- Spine of a dispensing head: carries the plunger drive, up to 750 N along an axis 13 mm in front.
- Datum: centreline, lower edge, front face; (x, z) in mm.
- Behind, lifting carriage: M4 (±31.5, 53.5), (±12, 88); dowels (±31.5, 64).
- Rails, 12 wide, x ±31, z 71 to 221: M3 from z 81, six at 25.
- Thrust block: M3 (±16, 238), (±16, 246).
- Motor plate: M4 (±38, 287). Its 58 mm tongue and the 57 mm motor reach 16 behind the front face, above z 282.
- Stop bar: M5 (±6.5, 49), dowels (±17, 49).
- Cheeks at x ±62: M4 at z 14, 160. Foot plate: M4 at x ±50.
- Stop pins M3 (±8, 222); sensor M2.5 (49.5, 93); rear posts M3 (±38, 316).
- Hood inside: x ±60 at z 185, ±51 at 324.
- A 76 mm wide slot edge rises to z 4; keep 25 free above it.

Everything in the head lines up from this plate, so I mill it from one piece of 6061, 10 mm thick, and leave it bare. Thrust acts 18 mm in front of its middle: 750 N gives 13.5 N m, or about 9 MPa in the roughly 100 mm wide section at the thrust block.

The sides are 62 mm from the centre up to z 175, then draw in to 46 mm to follow the hood.

A notch 65 mm wide, open at the top, lets the motor sink into the plate's plane and keeps the head shallow. An arch at the bottom, 84 mm wide and 29 mm high, leaves the 25 mm for fingers.

The left rail is screwed against a ridge 1.2 mm high; the right one is aligned to it. Carriage and stop bar each get a dowel hole and a slot. The carriage screws are sunk, and lie below and between the rails, so the plate comes off with its rails on.

CAD program (CadQuery, mm):

```python
"""Back plate, drawn where it stands in the machine: the brief's datum lies at x = 0, y = 70, z = 266, and the front faces -y."""

import math
import cadquery as cq

RIGHT, LEFT, BACK, FRONT, DOWN = (1, 0, 0), (-1, 0, 0), (0, 1, 0), (0, -1, 0), (0, 0, -1)
SIDES = (-1, 1)
TRAVEL = {"z": (-125, 2), "plungers": (-0.5, 62)}
FINGER_GAP = 25  # ISO 13854: what stays free under the head's carriage and carrier at the end of their travel
SLOT_HALF = 38
SLOT_Z = (145, 409)
RAIL_X = 31
Z_THRUST_Z = 164
Z_CARRIAGE_Z = (Z_THRUST_Z + FINGER_GAP - TRAVEL["z"][0], 404)
RIB_X = (27, 36)
CROSS_RIB_Z = (346, 362)
MOTOR_S = 58
MOTOR_PLATE_T = 10
BACK_PLATE_Y, BACK_PLATE_Z, FOOT_PLATE_T = (70, 80), (266, 590), 8
FINGER_NOTCH = SLOT_HALF + 4  # in the carrier, over the lower edge of the column's slot
P_RAIL_Z, P_BLOCK_Z, P_THRUST_Z = (337, 487), (356, 404), 500
CROSSHEAD_Z = (330, 422)
STOP_BAR_Z = (308, 322)
STOP_SCREW_AT = (17, 53)
HOOD_HALF = 62
HOOD_KNEE = 447
CHEEK_X = (HOOD_HALF, 67)

M4_PITCH, M4_DRILL, M4_HOLE, M4_HEAD = 0.7, 3.3, 4.5, 7
DRILL_POINT = math.tan(math.radians(20))
DOWEL_D = 4
DOWEL_L = 12
DOWEL_SLOT_L, DOWEL_SLOT_W, DOWEL_SLOT_DEPTH = 6, DOWEL_D + 0.03, DOWEL_L / 2 + 0.5
RAIL_W = 12
MOTOR_SIDE = 56.4
BUFFER_D, BUFFER_X, SHOULDER_W, SHOULDER_H = 8, 8, 3, 1.2


def turned(profile, origin, way):
    """Revolves a profile of (radius, z) about the z axis of a place, which points along way."""
    solid = cq.Workplane("XZ").polyline(profile).close().revolve(360, (0, 0, 0), (0, 1, 0)).val()
    return cq.Workplane(obj=solid.moved(cq.Plane(origin, normal=way).location))


def threaded(length, origin, way):
    """Blind tapped M4 hole for a screw of that length, with the tap drill's run-out below the thread."""
    r, drill_r = 2, M4_DRILL / 2
    depth = length + 1.6 * M4_PITCH
    end = depth + 2 * M4_PITCH
    return turned([(0, 0), (r, 0), (r, -depth), (drill_r, -depth), (drill_r, -end),
                   (0, -end - drill_r * DRILL_POINT)], origin, way)


def reamed(d, depth, origin, way):
    """Blind dowel hole, with a lead-in and the drill's run-out."""
    r, end, lead_in = d / 2 - 0.05, depth + 1, 0.3
    return turned([(0, 0), (d / 2 + lead_in, 0), (d / 2, -lead_in), (d / 2, -depth), (r, -depth), (r, -end),
                   (0, -end - r * DRILL_POINT)], origin, way)


# Hole centres on the plate, as (x, z)
P_BUFFERS = [(s * BUFFER_X, CROSSHEAD_Z[1] + BUFFER_D / 2 + TRAVEL["plungers"][1]) for s in SIDES]
HOOD_POSTS = [(s * 38, BACK_PLATE_Z[1] - 8) for s in SIDES]
P_RAIL_SCREWS = [(s * RAIL_X, P_RAIL_Z[0] + 10 + k * 25) for s in SIDES for k in range(6)]
THRUST_SCREWS = [(s * 16, P_THRUST_Z + z) for s in SIDES for z in (4, 12)]
MOTOR_PLATE_SCREWS = [(s * 38, P_THRUST_Z + MOTOR_S - MOTOR_PLATE_T / 2) for s in SIDES]
SENSOR_SCREWS = [(RAIL_X + 18.5, P_BLOCK_Z[0] + 6 - 3)]
RIB_MID = sum(RIB_X) / 2
BACK_PLATE_SCREWS = [  # below and between the plunger rails, so that the carrier comes off whole
    (s * x, z) for s in SIDES for x, z in ((RIB_MID, Z_CARRIAGE_Z[0] + 5.5), (12, sum(CROSS_RIB_Z) / 2))]
BACK_PLATE_DOWEL_Z = 330
STOP_BAR_MID = sum(STOP_BAR_Z) / 2
STOP_BAR_SCREWS = [(s * 6.5, STOP_BAR_MID) for s in SIDES]
BACK_PLATE_MID = sum(BACK_PLATE_Y) / 2
FOOT_PLATE_Z = (BACK_PLATE_Z[0] - FOOT_PLATE_T, BACK_PLATE_Z[0])

front = cq.Workplane("XZ", origin=(0, BACK_PLATE_Y[0], 0))
back = cq.Workplane("XZ", origin=(0, BACK_PLATE_Y[1], 0))

notch, notch_foot = MOTOR_SIDE / 2 + 4.3, P_THRUST_Z + MOTOR_S - MOTOR_PLATE_T - 6
arch = SLOT_Z[0] + FINGER_GAP - TRAVEL["z"][0]
half = [(FINGER_NOTCH, arch), (FINGER_NOTCH, BACK_PLATE_Z[0]), (CHEEK_X[0], BACK_PLATE_Z[0]),
        (CHEEK_X[0], HOOD_KNEE - 6), (52, HOOD_KNEE + 10), (46, BACK_PLATE_Z[1]),
        (notch, BACK_PLATE_Z[1]), (notch, notch_foot)]
outline = half + [(-x, z) for x, z in reversed(half)]
plate = back.polyline(outline).close().extrude(BACK_PLATE_Y[1] - BACK_PLATE_Y[0])

for x, z, radius in ((FINGER_NOTCH, arch, 5.5), (52, HOOD_KNEE + 10, 10), (46, BACK_PLATE_Z[1], 3), (notch, notch_foot, 5.5)):
    for s in SIDES:
        corner = cq.selectors.NearestToPointSelector((s * x, BACK_PLATE_MID, z))
        plate = plate.edges("|Y").edges(corner).fillet(radius)

# The left rail is screwed against this ridge, and the right one is aligned to it.
shoulder = (
    cq.Workplane("XY")
    .box(SHOULDER_W, SHOULDER_H, P_RAIL_Z[1] - P_RAIL_Z[0], centered=False)
    .translate((RAIL_W / 2 - RAIL_X, BACK_PLATE_Y[0] - SHOULDER_H, P_RAIL_Z[0]))
)
plate = plate.union(shoulder)

# Through holes
plate = plate.copyWorkplane(front).pushPoints(BACK_PLATE_SCREWS).cboreHole(M4_HOLE, M4_HEAD + 1, 4.5)
plate = plate.copyWorkplane(front).pushPoints(MOTOR_PLATE_SCREWS).hole(M4_HOLE)
plate = plate.copyWorkplane(front).pushPoints(P_RAIL_SCREWS + THRUST_SCREWS + P_BUFFERS + HOOD_POSTS).hole(3)
plate = plate.copyWorkplane(front).pushPoints(SENSOR_SCREWS).hole(2.5)
plate = plate.copyWorkplane(front).pushPoints(STOP_BAR_SCREWS).hole(5)

# Tapped holes in the edges, for the cheeks and the foot plate
for s, way in zip(SIDES, (LEFT, RIGHT)):
    for z in (280, 426):
        plate = plate.cut(threaded(12, (s * CHEEK_X[1], BACK_PLATE_MID, z), way))
    plate = plate.cut(threaded(12, (s * 50, BACK_PLATE_MID, FOOT_PLATE_Z[0] + 4.2), DOWN))

# The second dowel of a pair enters a slot along their line: it sets the angle, and leaves their distance free.
plate = plate.cut(reamed(DOWEL_D, DOWEL_L / 2, (-RIB_MID, BACK_PLATE_Y[1], BACK_PLATE_DOWEL_Z), BACK))
plate = (
    plate.copyWorkplane(back)
    .pushPoints([(RIB_MID, BACK_PLATE_DOWEL_Z)])
    .slot2D(DOWEL_SLOT_L, DOWEL_SLOT_W)
    .cutBlind(DOWEL_SLOT_DEPTH)
)
plate = plate.cut(reamed(DOWEL_D, DOWEL_L / 2, (-STOP_SCREW_AT[0], BACK_PLATE_Y[0], STOP_BAR_MID), FRONT))
plate = (
    plate.copyWorkplane(front)
    .pushPoints([(STOP_SCREW_AT[0], STOP_BAR_MID)])
    .slot2D(DOWEL_SLOT_L, DOWEL_SLOT_W)
    .cutBlind(-DOWEL_SLOT_DEPTH)
)

result = plate
```
